- Holds a pouch cell under test, up to 350 x 200 mm, flat and insulated from a steel shelf. Cells are at most 5 V.
- Keeps leaked electrolyte off the shelf, and the cell's bare tabs away from its steel edges.
- Space on the shelf: 420 mm long and 253 mm wide, between edges 29 mm high. A second one lies beside it.
- Screw heads stand just beyond the far end of that space.
- Must lift out by hand, without tools, for cleaning.
- Load: 7.5 kg, resting on a flat steel floor.
- Should not feed a fire.
- Each cabinet takes eight: 8,000 a year.

The steel floor carries the weight, so this part only has to insulate, contain and wipe clean. A shallow tray does that. Flame-retardant polypropylene insulates and resists battery electrolyte well.

It is vacuum formed bottom up over a male tool from 2 mm sheet, then trimmed at the rim. The wall comes out at about 1.7 mm, ample for 5 V. Forming asks for 5° of draft and rounded inside corners, 10 mm in plan.

At 416 x 251 mm the tray drops in with 2 mm of play across the shelf. After draft and corner radii, a flat floor of 393 x 228 mm remains for the cell. The tray is 28 mm high, 1 mm below the shelf's edges, and holds a leak up to 26 mm deep. A 6 mm rim turned outward stiffens the wall and covers most of the gap to the steel.

The part in CadQuery (millimetres):

```python
"""Liner. Insulating tray: its wall keeps cells and leaks inside, and tabs off the steel."""

import cadquery as cq

LINER_L, LINER_W, LINER_H, LINER_T, LINER_RIM, LINER_R, LINER_DRAFT = 416, 251, 28, 1.7, 6, 10, 5


def liner_form(wall=0):
    """The room in a liner, under a plate as large as its rim; with a wall, the liner's outside."""
    mouth = (
        cq.Sketch()
        .rect(LINER_L - 2 * (LINER_RIM - wall), LINER_W - 2 * (LINER_RIM - wall))
        .vertices()
        .fillet(LINER_R + wall)
    )
    plate = (
        cq.Workplane("XY", origin=(0, 0, LINER_H - wall))
        .rect(LINER_L, LINER_W)
        .extrude(LINER_T)
        .edges("|Z")
        .fillet(1)
    )
    form = (
        cq.Workplane("XY", origin=(0, 0, LINER_H))
        .placeSketch(mouth)
        .extrude(LINER_T - LINER_H - wall, taper=LINER_DRAFT)
        .faces("<Z")
        .edges()
        .fillet(2 * LINER_T + wall)
        .union(plate)
    )
    underside = form.faces("|Z").faces(">Z[-2]").val()
    return form.newObject(underside.innerWires()).edges().fillet(2 * LINER_T - wall)


result = liner_form(LINER_T).cut(liner_form())
```
